Upper shell half of a shielded data plug. Datum: rear face, centreline; x forward, z up from the body seam.

- Port: nose roof at z 3.3, 21 wide, x 50 to 82, sides open beyond 74; flat stop at x 50.
- Lower half: seam at z 0, stepping to -2.2 at x 44.3. Its hooks span x 71 to 73.8, z -0.6 to 0.6, open rearward.
- M2 screws at x 4.7 and 32: from above at y -10.2 into Ø4 bosses rising 2; from below at y 10.2.
- Ø3.2 screw shank at y 9.9, z 6.7; 830 N on the rear face. Its stop is a post of the lower half, which reaches up to z 7.7; at its tip it spans x 17 to 19, y 7.5 to 11.5.
- Lower screw at y -9.9, z -6.7, neck Ø2.4, x 16.5 to 26.1: stop it after 7 back, against 100 N.
- Card top z 0.5, 0.1 float.
- Cable: Ø10 neck through the rear, and inside it a flange 14.4 wide and 13.4 high, x 2.35 to 4.8, to be held against a 90 N pull; Ø7.5 shield band, x 4.8 to 13, squeezed to 7.0.
- Body within 30 x 22. Indoors. 200,000 yearly.

The cover must shield, stop flat on the port and carry many small features, 200,000 times a year. Zinc die casting, nickel plated, forms nearly all of them in one shot; only the threads are tapped.

Walls are 1.5 mm, with 2 mm at the rear and 1.1 mm at the nose tip. The screw's force lands on a solid corner lug, nearly 8 mm deep. The nose's sides thicken to 1.8 mm toward the root.

Each side ends in a toe whose top is at z -0.75. It lies 0.15 mm below the hook and reaches 1.5 mm under it, so the nose closes without screws.

A keeper post, 2 mm thick at its tip, reaches down to z -7.7. Its slot is open downward, so it drops over the lower screw's neck as the shell shuts.

Tapped spigots at y 10.2 locate the lower half. Their holes stop at z 3.6, below the thumb screw's bore. Saddles of 7.0 mm bore squeeze the band, and lips overlap the seam. Inner faces have 2° of draft; the stop face has none. The roof has a stepped slot.

The model, in build123d:

```python
"""Cover."""

from math import copysign, cos, radians, sin, tan
from build123d import *

BODY_W, BODY_H, BODY_L = 27, 20, 38
SHOULDER_X, SHOULDER_W, SHOULDER_H, FACET_X = 50, 0.8, 1.2, 45  # the land round the nose, which stops at the port's face
NOSE_W, NOSE_H, TIP_X = 21, 6.6, 82  # the stack port's own size, to no open standard
OPEN_X = 74
TIP_CHAMFER = 1.4
STEP_X, EDGE_R = 44.3, 0.4
SLOT_X, SLOT_W, SLOT_DEPTH, SLOT_STEP = 23, 4, 2.2, 1.2
DRAFT, CORE_DRAFT = 1, 2
WALL, REAR_WALL, NOSE_WALL, INSIDE_R = 1.5, 2, 1.1, 0.4
LIP_X, FRONT_LIP_X, LIP_T, LIP_H = (9, 28), (35.8, STEP_X + 0.4), 0.65, 1
SADDLE_X, SADDLE_L, SADDLE_FLARE = (5.4, 10), 1.5, 26
LEDGE_X, LEDGE_Y, PLAY = 47, 7.7, 0.1
WAIST_X, WAIST_Y = 64.5, 8.7  # the nose's sides are thicker toward its root
CEILING, NOSE_SEAM = BODY_H / 2 - WALL, NOSE_H / 2 - NOSE_WALL
ROOM_Y, CHANNEL_Y = BODY_W / 2 - WALL, NOSE_W / 2 - NOSE_WALL
HOOK_X, HOOK_Z = (71, 73.8), 0.6
TOE_X = 72.5
TOE_LEAD = 0.3
TOE_PLAY = 0.15  # under the hook, for the castings' scatter and their nickel
TOE_Z = HOOK_Z + TOE_PLAY
HOOK_SEAT = [(TOE_X, -TOE_Z - TOE_LEAD), (TOE_X - TOE_LEAD, -TOE_Z), (HOOK_X[0] - 0.3, -TOE_Z), (HOOK_X[0] - 0.3, HOOK_Z + 0.2), (OPEN_X, HOOK_Z + 0.5)]
CASE_X, CASE_Y = (4.7, 32), 10.2
CASE_D = 2
CASE_SINK = 4.7
CASE_CLEAR, CASE_PITCH, TAP_END, DRILL_END = 2.4, 0.4, 2.8, 3.6
LUG_L, LUG_Y, SPIGOT_D, SPIGOT_H = 6, 7.4, 4, 2
TAP_DRILL = CASE_D - CASE_PITCH
THUMB_Y = 9.9
THUMB_Z = 6.7
BORE_D = 3.4
REAR_MOUTH = 3.7
FRONT_MOUTH = 3.9
SEAT_D = 5.6
SHANK_D = 3.2
NECK_D = 2.4
FLOAT = 7
KEEPER_X, KEEPER_Y, KEEPER_H, KEEPER_LOW, GUIDE_Z = (17, 19), (7.5, 11.5), 7.7, 6.1, 3.9
BORES = ((REAR_MOUTH, 0, CASE_X[0] + LUG_L / 2 + 0.7), (FRONT_MOUTH, SHOULDER_X, CASE_X[1] - LUG_L / 2 - 0.7))
NECK_X = (KEEPER_X[0] - 0.5, KEEPER_X[1] + PLAY + FLOAT)
CARD_T = 1
BOOT_NECK_D = 10
FLANGE_X = (2.35, 4.8)
BAND_X, BAND_D, BAND_PINCH = (FLANGE_X[1], 13), 7.5, 0.5  # the band is wound to a gauge, within 0.1
UP, DOWN = (Align.CENTER, Align.CENTER, Align.MIN), (Align.CENTER, Align.CENTER, Align.MAX)


def rib(x, y, root, tip, corner=0.3):
    """A drafted block from z = root to z = tip; x and y are its spans at the tip."""
    with BuildPart() as block:
        with BuildSketch(Plane.XY.offset(tip)), Locations((sum(x) / 2, sum(y) / 2)):
            RectangleRounded(x[1] - x[0], abs(y[1] - y[0]), corner)
        extrude(amount=root - tip)
        draft(block.faces().sort_by(Axis.Z)[1:-1], Plane.XY.offset(tip), CORE_DRAFT if tip > root else -CORE_DRAFT)
    return block.part


def both_sides(*corners):
    """The corners of an outline that is symmetric about the x axis, from those on its +y side."""
    return [(x, -y) for x, y in corners] + list(reversed(corners))


def past_seam(nose_seam):
    """All that lies beyond the stepped seam of a half. Each half is drawn with its outer face up."""
    step = STEP_X - copysign(PLAY, nose_seam)
    with BuildPart() as beyond:
        with BuildSketch(Plane.XZ):
            Polygon((-50, -50), (150, -50), (150, nose_seam), (step + 0.2, nose_seam), (step, 0), (-50, 0), align=None)
        extrude(amount=50, both=True)
    return beyond.part


def body_outside():
    """The body of either half, with its slope and corner facets."""
    with BuildPart() as body:
        with BuildSketch(Plane.XY.offset(-NOSE_SEAM)):
            Polygon(*both_sides((0, BODY_W / 2), (FACET_X, BODY_W / 2), (SHOULDER_X, NOSE_W / 2 + SHOULDER_W)), align=None)
        extrude(amount=BODY_H / 2 + NOSE_SEAM)
        # The shoulder has no draft, so that both halves bear flat on the port
        draft(body.faces().filter_by(Axis.Z, reverse=True).sort_by(Axis.X)[:-1], Plane.XY.offset(-NOSE_SEAM), DRAFT)
        with BuildSketch(Plane.XZ):
            Polygon((BODY_L, BODY_H / 2), (SHOULDER_X, NOSE_H / 2 + SHOULDER_H), (SHOULDER_X, BODY_H / 2), align=None)
        extrude(amount=BODY_W, both=True, mode=Mode.SUBTRACT)
        fillet([e for e in body.edges() if e.center().Z > 0 and e.center().X < FACET_X - 1 and abs(e.center().X - BODY_L) > 0.1], EDGE_R)
        with BuildSketch(Plane.YZ), Locations((THUMB_Y, THUMB_Z)):  # square seat for the grip on the drafted rear face
            Circle(SEAT_D / 2)
        extrude(amount=REAR_WALL / 2)
    return body.part


def cover_outside():
    with BuildPart() as cover:
        with BuildSketch(Plane.XY.offset(-NOSE_SEAM)):
            Polygon(*both_sides((FACET_X, NOSE_W / 2), (TIP_X - TIP_CHAMFER, NOSE_W / 2), (TIP_X, NOSE_W / 2 - TIP_CHAMFER)), align=None)
        extrude(amount=NOSE_H / 2 + NOSE_SEAM, taper=DRAFT)
        fillet(cover.edges().group_by(Axis.Z)[-1], EDGE_R)
        add(body_outside())
        # Slot in the roof, with a step at its rear end
        for start, depth in ((SLOT_X, SLOT_DEPTH / 2), (SLOT_X + SLOT_STEP, SLOT_DEPTH)):
            grow = (SLOT_DEPTH - depth) * tan(radians(CORE_DRAFT))
            add(rib((start, SHOULDER_X), (-SLOT_W / 2 - grow, SLOT_W / 2 + grow), BODY_H / 2, BODY_H / 2 - depth), mode=Mode.SUBTRACT)
    return cover.part


def thumb_bore(mouth_d, mouth, end):
    """A tapered bore for the thumb screw, from its mouth to its end along x."""
    with BuildPart() as bore:
        with Locations(Plane((mouth, THUMB_Y, THUMB_Z), z_dir=(end - mouth, 0, 0))):
            Cone(mouth_d / 2, BORE_D / 2, abs(end - mouth), align=UP)
    return bore.part


def shell_room(*more_ribs):
    """The hollow of either half, round its lugs, screw guide, saddles and keeper"""
    grow = KEEPER_H * tan(radians(CORE_DRAFT))
    with BuildPart() as room:
        with BuildSketch(Plane.XY.offset(-NOSE_SEAM)):
            Polygon(*both_sides((REAR_WALL, ROOM_Y), (FACET_X - 0.3, ROOM_Y), (SHOULDER_X - 0.3, WAIST_Y), (WAIST_X, WAIST_Y),
                                (WAIST_X + 2, CHANNEL_Y), (TIP_X + 1, CHANNEL_Y)), align=None)
        extrude(amount=CEILING + NOSE_SEAM, taper=CORE_DRAFT)
        with BuildSketch(Plane.XZ):
            Polygon((BODY_L - 0.4, CEILING), (SHOULDER_X - 0.9, NOSE_SEAM), (TIP_X + 1, NOSE_SEAM), (TIP_X + 1, CEILING), align=None)
        extrude(amount=BODY_W, both=True, mode=Mode.SUBTRACT)
        for y in (-1, 1):
            add(rib((0, CASE_X[0] + LUG_L / 2), (y * LUG_Y, y * BODY_W), CEILING, 0), mode=Mode.SUBTRACT)
            add(rib((CASE_X[1] - LUG_L / 2, CASE_X[1] + LUG_L / 2), (y * LUG_Y, y * BODY_W), CEILING, 0), mode=Mode.SUBTRACT)
        add(rib((CASE_X[1], SHOULDER_X), (LUG_Y, BODY_W), CEILING, GUIDE_Z), mode=Mode.SUBTRACT)
        for x in SADDLE_X:
            add(rib((x, x + SADDLE_L), (-LUG_Y - 0.3, LUG_Y + 0.3), CEILING, 0), mode=Mode.SUBTRACT)
        add(rib((KEEPER_X[0] - grow, KEEPER_X[1] + grow), (grow - KEEPER_Y[0], -BODY_W), CEILING, 0), mode=Mode.SUBTRACT)
        for more in more_ribs:
            add(more, mode=Mode.SUBTRACT)
        fillet([e for e in room.edges().group_by(Axis.Z)[-1] if e.center().X < BODY_L - 0.5], INSIDE_R)
    return room.part


def shell_half(outside, room, nose_seam):
    """What cover and base share. On +y: thumb screw, tapped spigots and lip; on -y: countersinks, rebate and keeper."""
    with BuildPart() as half:
        add(outside)
        add(room, mode=Mode.SUBTRACT)
        add(past_seam(nose_seam), mode=Mode.SUBTRACT)
        # Lip and rebate overlap the seam between the lugs, against radiation
        add(rib(LIP_X, (ROOM_Y, ROOM_Y + LIP_T), 0, -LIP_H))
        add(rib((LIP_X[0] - 0.2, LIP_X[1] + 0.2), (0.5 - ROOM_Y, -ROOM_Y - LIP_T - PLAY), 0, LIP_H + 0.15), mode=Mode.SUBTRACT)
        # The keeper reaches over the seam into the neck of the other half's thumb screw
        add(rib(KEEPER_X, (-KEEPER_Y[0], -KEEPER_Y[1]), LIP_H + 0.2, -KEEPER_H))
        with BuildSketch(Plane.YZ.offset(NECK_X[0])), Locations((-THUMB_Y, -THUMB_Z)):
            Circle(NECK_D / 2 + PLAY)
            with Locations((NECK_D / 2 + PLAY, 0)):  # open toward its tip; the prong by the wall is cut short
                Rectangle(SEAT_D, SHANK_D, align=Align.MAX)
            with Locations((0, THUMB_Z - KEEPER_LOW)):
                Rectangle(SHANK_D, SHANK_D, align=Align.MAX)
        extrude(amount=NECK_X[1] - NECK_X[0], mode=Mode.SUBTRACT)
        with BuildSketch(Plane.YZ):  # seat for the boot
            Circle(BOOT_NECK_D / 2)
        extrude(amount=FLANGE_X[0] + 0.5, mode=Mode.SUBTRACT)
        # The saddles pinch the foil band to earth the braid; their mouths flare wider than the band
        with BuildSketch(Plane.YZ.offset(FLANGE_X[1] - 0.5)):
            r, flare = (BAND_D - BAND_PINCH) / 2, radians(SADDLE_FLARE)
            Circle(r)
            Trapezoid(2 * r / cos(flare), r * sin(flare), 90 - SADDLE_FLARE, align=(Align.CENTER, Align.MIN))
        extrude(amount=BAND_X[1] - BAND_X[0], mode=Mode.SUBTRACT)
        add([thumb_bore(*bore) for bore in BORES], mode=Mode.SUBTRACT)
        # Case screws: tapped spigots on one side, their sockets on the other
        with Locations(*[(x, CASE_Y) for x in CASE_X]):
            Cone(SPIGOT_D / 2 - 0.07, SPIGOT_D / 2, SPIGOT_H, align=DOWN)
            with Locations((0, 0, TAP_END)):
                Cylinder(CASE_D / 2, TAP_END + SPIGOT_H, align=DOWN, mode=Mode.SUBTRACT)
            Cylinder(TAP_DRILL / 2, DRILL_END, align=UP, mode=Mode.SUBTRACT)
        with Locations(*[(x, -CASE_Y) for x in CASE_X]):
            Cone(SPIGOT_D / 2 + PLAY, SPIGOT_D / 2 + PLAY - 0.08, SPIGOT_H + 0.2, align=UP, mode=Mode.SUBTRACT)
            with Locations((0, 0, BODY_H / 2)):
                CounterSinkHole(CASE_CLEAR / 2, CASE_SINK / 2, BODY_H / 2, 90)
    return half.part


with BuildPart() as room:
    add(shell_room(rib((SLOT_X - WALL, SHOULDER_X), (-SLOT_W / 2 - WALL, SLOT_W / 2 + WALL), CEILING, CEILING - SLOT_DEPTH)))  # floor under the slot
    for y in (-1, 1):  # ledges over the card
        add(rib((LEDGE_X, HOOK_X[0] - 0.5), (y * LEDGE_Y, y * BODY_W), CEILING, CARD_T / 2 + PLAY), mode=Mode.SUBTRACT)
    # The sides are open at the tip, and each ends in a toe under the seat for its hook
    with BuildSketch(Plane.XZ):
        Polygon((TOE_X - PLAY, -NOSE_SEAM), *HOOK_SEAT, (OPEN_X + PLAY, NOSE_SEAM), (TIP_X + 1, NOSE_SEAM), (TIP_X + 1, -NOSE_SEAM), align=None)
    extrude(amount=NOSE_W, both=True)
with BuildPart() as cover:
    add(shell_half(cover_outside(), room.part, -NOSE_SEAM))
    for y in (-1, 1):  # front lips overlap the seam and its step
        add(rib(FRONT_LIP_X, (y * ROOM_Y, y * (ROOM_Y + LIP_T)), 0, -NOSE_SEAM))

result = cover.part
```
